The rear of a robot's forearm drive is an open aluminium barrel, 159 mm across, which has to be closed against welding spatter. The closure must also hold the rear end of a 30 mm conduit on the barrel's axis, so that it cannot slide when the torch cable inside is pulled; the conduit may be grooved. From that axis, the barrel's face has M4 threads at (72, 0), (36, ±62) and (−42, ±58) mm. A separate belt cover begins 48.5 mm to the minus side and must come off on its own, while a wire feeder's socket stands 11 mm behind the face. The flat face ends 70 mm below the axis (the second coordinate points up), where the casting steps out 2.5 mm above the lug that carries the feeder. 600 a year.

A flat plate does both jobs, so it is laser cut from 5 mm 5052 aluminium sheet, with no bends and no machining.

The conduit passes through a 30.4 mm hole. A circlip on each side of the plate then holds it lengthwise, with the plate trapped between them. The 5 mm thickness gives the conduit some length to bear on, and leaves 6 mm to the feeder's socket for the outer circlip and the screw heads.

The outline follows the barrel at 78 mm radius, just inside its edge. On the belt side it ends in a straight edge at 48 mm, 0.5 mm short of the belt cover, so that cover slides away while this lid and the conduit stay put. At the bottom it is cut straight at 69 mm, 1 mm clear of the casting's step; a full round would run 8 mm onto it, and the lid would not lie flat.

Five 4.5 mm holes take the M4 screws.

CAD program (build123d, mm):

```python
"""Belt lid."""

import math
from collections import namedtuple
from build123d import *

BARREL_R = 79
BELT_LID_T = 5
BELT_LID_SCREWS, BELT_SEAM = [(72, 0), (36, 62), (-42, 58), (-42, -58), (36, -62)], -48
CONDUIT_D = 30
CONDUIT_PLAY = 0.4


def hub(u, v, r):
    """A circle that an outline wraps round; other nodes are corners (u, v) or (u, v, radius)."""
    return (u, v, r, True)


def rounds(nodes, inset=0):
    """An anticlockwise outline as its rounds: (start, middle, end, radius), joined by straight lines."""
    wrap = [n[2] if len(n) > 3 else 0 for n in nodes]
    heading = [math.atan2(b[1] - a[1], b[0] - a[0]) + math.asin((ra - rb) / math.dist(a[:2], b[:2]))
               for a, b, ra, rb in zip(nodes, nodes[1:] + nodes[:1], wrap, wrap[1:] + wrap[:1])]
    result = []
    for k, node in enumerate(nodes):
        into, u, v = heading[k - 1], node[0], node[1]
        turn = (heading[k] - into) % math.tau if wrap[k] else (heading[k] - into + math.pi) % math.tau - math.pi
        r = wrap[k]
        if not r:
            r = math.copysign(node[2], turn) if len(node) > 2 else 0
            if r * turn <= inset * turn or not r:
                r = inset
            u, v = u - r * math.sin(into + turn / 2) / math.cos(turn / 2), v + r * math.cos(into + turn / 2) / math.cos(turn / 2)
        r -= inset
        result.append((*[(u + r * math.sin(into + turn * t), v - r * math.cos(into + turn * t)) for t in (0, 0.5, 1)], r))
    return result


def outline(nodes, inset=0):
    parts, edges = rounds(nodes, inset), []
    for (start, middle, end, r), following in zip(parts, parts[1:] + parts[:1]):
        if r:
            edges.append(Edge.make_three_point_arc(start, middle, end))
        if math.dist(end, following[0]) > 1e-6:
            edges.append(Edge.make_line(end, following[0]))
    return Face(Wire(edges))


CLEARANCE = {3: 3.4, 4: 4.5, 5: 5.5, 6: 6.6, 8: 9, 10: 11}
Plate = namedtuple("Plate", "nodes holes openings t")


def sized(points, d):
    return [(u, v, d) for u, v in points]


BELT_LID_OUTLINE = [hub(0, 0, BARREL_R - 1), (BELT_SEAM, 62), (BELT_SEAM, -62), (-38, -69), (38, -69)]
BELT_LID = Plate(BELT_LID_OUTLINE, [*sized(BELT_LID_SCREWS, CLEARANCE[4]), (0, 0, CONDUIT_D + CONDUIT_PLAY)], [], BELT_LID_T)
plate = BELT_LID

with BuildPart() as sheet:
    with BuildSketch():
        add(outline(plate.nodes))
        for u, v, d in plate.holes:
            with Locations((u, v)):
                Circle(d / 2, mode=Mode.SUBTRACT)
        for opening in plate.openings:
            add(outline(opening), mode=Mode.SUBTRACT)
    extrude(amount=plate.t)

result = sheet.part
```
